- Upright wall between a tracked robot's middle bay and its side box. 80 a year.
- Datum: x to the tail from the cannon's axis, z from the floor.
- Welded to the belly (top at z 208, rising at 45° from x -24 to the nose at x -120) and to deck strips whose outer line runs (-120, 508), (-33, 597), (990, 597), (1118, 745), (1595, 745), (1745, 605).
- Three members 80 wide and 40 high lie on the belly at x 400, 800 and 1200.
- Pipes of 76.1 cross at (1650, 296) and (1552, 423).
- A drive unit passes sideways at x 297 to 775, z 372 to 532.
- Cables cross near x 1567, z 645 to 700; a hose near (1445, 480). A nut at (1740, 492) is reached from the bay; so are a charging socket's at (1300, 665) and, under the shoulder, those of a gas detector at x 1293 and a beacon at x 1545.
- Removable covers lie against its outer face from x 280 to 1595, with M5 screws 9 above the deck at x 315, 519, 587, 940 and above the shoulder at x 1170, 1371.
- Load: half of a 25 kg shelf, in 3 g landings, on two ledges, 40 wide and reaching 40 inward, welded to the inner face at x 645 and 1470, z 557 to 590. Wet.

Everything this wall meets lies in one plane, so it is a flat laser-cut sheet of 3.04 mm S235 with no bends. The same blank serves left and right.

The lower edge has three notches of 80.6 × 40.3 mm, which leave 0.3 mm round each cross member for welding. The pipe holes are 76.4 mm for the same reason.

The drive window is 544 × 197 mm and leaves 17 mm below the unit and 20 above. Three more windows pass the cables, the hose and a hand with the nuts. All have corners of 20 or 30 mm radius, so that no crack starts there.

Along the covers the wall stands 18 mm above deck and shoulder. This upstand puts the six M5 clinch nuts in its middle, and water on the deck has to climb it before it reaches the bay. Only the last 20 mm at the covers' front and 25 mm at their tail have no upstand: there a little water can pass under the covers' edge. The shelf's front ledge sits over the drive window, where only 63 mm of sheet is left. Even all of the shelf's 370 N there, on a span of 544 mm with free ends, gives 22 MPa in the sheet's plane. More comes from the ledges' reach: each holds its 185 N up to 40 mm off the sheet and bends it sideways. That is 7.7 N m, and if only the ledge's 40 mm of width takes it, 125 MPa, about half of S235's yield strength.

CAD program (build123d, mm):

```python
"""Bay wall."""

import math
from build123d import *

T_VENT = 1.52
T_COVER = 1.9
T_DECK = 3.04
BEND = {T_VENT: 2, T_COVER: 2, T_DECK: 4}
CLINCH = {4: (5.4, 7.9, 2), 5: (6.4, 8.7, 2), 6: (8.7, 11, 4)}  # self-clinching nuts: the hole in the sheet, the diameter and the height of the body
WELD_PLAY = 0.3  # a hole is this much wider than what is welded into it
NOSE_X, TAIL_X, BELLY_Z, DECK_Z, SHOULDER_Z = -120, 1745, 205, 597, 745
FLOOR_Z, CHIN_Z, BROW_Z, TAIL_Z = BELLY_Z + T_DECK, 300, 508, 605
BELLY_LINE = [(TAIL_X, BELLY_Z), (NOSE_X + CHIN_Z - BELLY_Z, BELLY_Z), (NOSE_X, CHIN_Z)]
NOSE_LINE = [(NOSE_X, CHIN_Z + 2.2), (NOSE_X, BROW_Z), (-33, DECK_Z), (990, DECK_Z)]
SHOULDER_LINE = [NOSE_LINE[-1], (1118, SHOULDER_Z), (1595, SHOULDER_Z), (TAIL_X, TAIL_Z), (TAIL_X, FLOOR_Z)]
COAMING = 18  # the bay walls stand this far above the deck and take the hood's screws
CROSS_X = (400, 800, 1200)
CROSS_W = 80
CROSS_H = 40
MAIN_D = 114.3
INLET_D = 76.1
INLET_R = 63.5
INLET_X = 1650
INLET_Y = 390
MAIN_Z = FLOOR_Z + CROSS_H + MAIN_D / 2
CONE_OFFSET = Vector((MAIN_D - INLET_D) / 2, 0, 0).rotate(Axis.Y, 30)
INLET_Z = (MAIN_Z + CONE_OFFSET.Z, MAIN_Z + CONE_OFFSET.Z + 2 * INLET_R)
BRANCH_Y = 165
INLET_PIPE_L = INLET_Y - BRANCH_Y - 2 * INLET_R
CROSSINGS = [(INLET_X, INLET_Z[0]), (INLET_X - INLET_PIPE_L, INLET_Z[1])]  # where the inlets pass the bay wall
HOOD_SCREWS = [(587, DECK_Z + 9), (940, DECK_Z + 9), (1170, SHOULDER_Z + 9), (1371, SHOULDER_Z + 9)]  # the last is driven between a gas detector and an aerial that stand on the shoulder
COVER_SCREWS = [(315, DECK_Z + 9), (519, DECK_Z + 9)]


def spot(origin, z=(0, 0, 1), x=None):
    return Location(Plane(origin, x_dir=x, z_dir=z))


def side(y):
    """The plane at y in which x and z are drawn; it faces the robot's left."""
    return Plane.XZ.offset(-y)


def rectangle(x0, y0, x1, y1, r=0):
    return [(x0, y0, r), (x1, y0, r), (x1, y1, r), (x0, y1, r)]


def wire(points):
    """A closed outline through (x, y); a third number rounds that corner or, if negative, chamfers it."""
    corners, edges = [], []
    for k, p in enumerate(points):
        at, size = Vector(*p[:2]), p[2] if len(p) > 2 else 0
        a, b = ((Vector(*q[:2]) - at).normalized() for q in (points[k - 1], points[(k + 1) % len(points)]))
        half = math.radians(a.get_angle(b)) / 2
        back = size / math.tan(half) if size > 0 else -size
        corners.append((at + a * back, at + (a + b).normalized() * (size / math.sin(half) - size) if size > 0 else None, at + b * back))
    for k, (start, middle, end) in enumerate(corners):
        for p, q in ((corners[k - 1][2], start), (start, end)):
            if (q - p).length > 1e-6:
                edges.append(Edge.make_three_point_arc(p, middle, q) if p is start and middle is not None else Edge.make_line(p, q))
    return Wire(edges)


def sketch(plane, outline, cutouts=(), holes=()):
    """An outline (or a diameter) less cutouts and round holes (x, y, d)."""
    circle = lambda x, y, d: Wire.make_circle(d / 2, Plane((x, y, 0)))
    with BuildSketch() as drawn:
        add(Face(wire(outline) if isinstance(outline, list) else circle(0, 0, outline), [*map(wire, cutouts), *(circle(*h) for h in holes)]))
    return plane * drawn.sketch


def plate(plane, thickness, outline, cutouts=(), holes=(), mode=Mode.ADD):
    extrude(sketch(plane, outline, cutouts, holes), thickness, dir=plane.z_dir, mode=mode)


def shifted(line, by, closed=False):
    """The line moved to its right."""
    points, out = [Vector(*p[:2]) for p in line], []
    right = lambda a, b: Vector((b - a).Y, -(b - a).X).normalized()
    for k, p in enumerate(points):
        normals = [right(points[k - 1], p)] * (closed or k > 0) + [right(p, points[(k + 1) % len(points)])] * (closed or k < len(points) - 1)
        mean = (normals[0] + normals[-1]).normalized()
        out.append(tuple(p + mean * (by / mean.dot(normals[0])))[:2])
    return out


def bends(line, t, face=0, radius=None):
    """The line's corners with the radii that a strip t thick to its right has on this face (0) or on the other (1)."""
    turns_right = lambda a, b, c: (b[0] - a[0]) * (c[1] - b[1]) < (b[1] - a[1]) * (c[0] - b[0])
    points = shifted(line, t * face)
    return [points[0], *((*points[k], (radius or BEND[t]) + t * (turns_right(*line[k - 1:k + 2]) != face)) for k in range(1, len(line) - 1)), points[-1]]


def sized(points, d):
    return [(*p[:2], d) for p in points]


def drill(holes):
    """A blind hole ends in the drill's point, three pitches under its thread."""
    tools = []
    for h in holes:
        core, end = (h.d - h.pitch) / 2, h.depth + 3 * h.pitch
        foot = [(core, h.depth)] * bool(h.pitch) + [(core, end), (0, end + 0.6 * core)] if h.blind else [(0, h.depth)]
        profile = Face(wire([(0, -0.5), (h.d / 2, -0.5), *[(h.d / 2, h.depth)] * (bool(h.pitch) or not h.blind), *foot]))
        tools.append(spot(h.at, h.along) * Solid.revolve(Plane.XZ * profile, 360, Axis.Z))
    add(tools, mode=Mode.SUBTRACT)


def flat_piece(plane, thickness, outline, cutouts=(), holes=(), drilled=()):
    with BuildPart() as piece:
        plate(plane, thickness, outline, cutouts, holes)
        if drilled:
            drill(drilled)
    return piece.part


def hull_top():
    return bends(NOSE_LINE, T_DECK)[1:-1], bends(SHOULDER_LINE, T_DECK)[1:-1]


nose, shoulder = hull_top()
belly = bends(BELLY_LINE, T_DECK, 1)
half, top = CROSS_W / 2 + 0.3, FLOOR_Z + CROSS_H + 0.3
notches = [p for x in CROSS_X[::-1] for p in ((x + half, FLOOR_Z), (x + half, top), (x - half, top), (x - half, FLOOR_Z))]
coaming = [(300, DECK_Z), (300, DECK_Z + COAMING, 3), (982, DECK_Z + COAMING, 10), (1110, SHOULDER_Z + COAMING, 10), (1570, SHOULDER_Z + COAMING, 3), (1570, SHOULDER_Z)]
windows = [rectangle(286, 355, 830, 552, 20), rectangle(1250, 620, 1585, 715, 20), rectangle(900, 290, 1490, 520, 30), rectangle(1600, 465, 1720, 585, 20)]  # for the drive, the looms, the spray hose and its union
holes = sized(CROSSINGS, INLET_D + WELD_PLAY) + sized(HOOD_SCREWS + COVER_SCREWS, CLINCH[5][0])

result = flat_piece(side(0), T_DECK, [belly[0], *notches, *belly[1:], (NOSE_X, belly[-1][1]), *nose, *coaming, *shoulder[1:]], windows, holes)
```
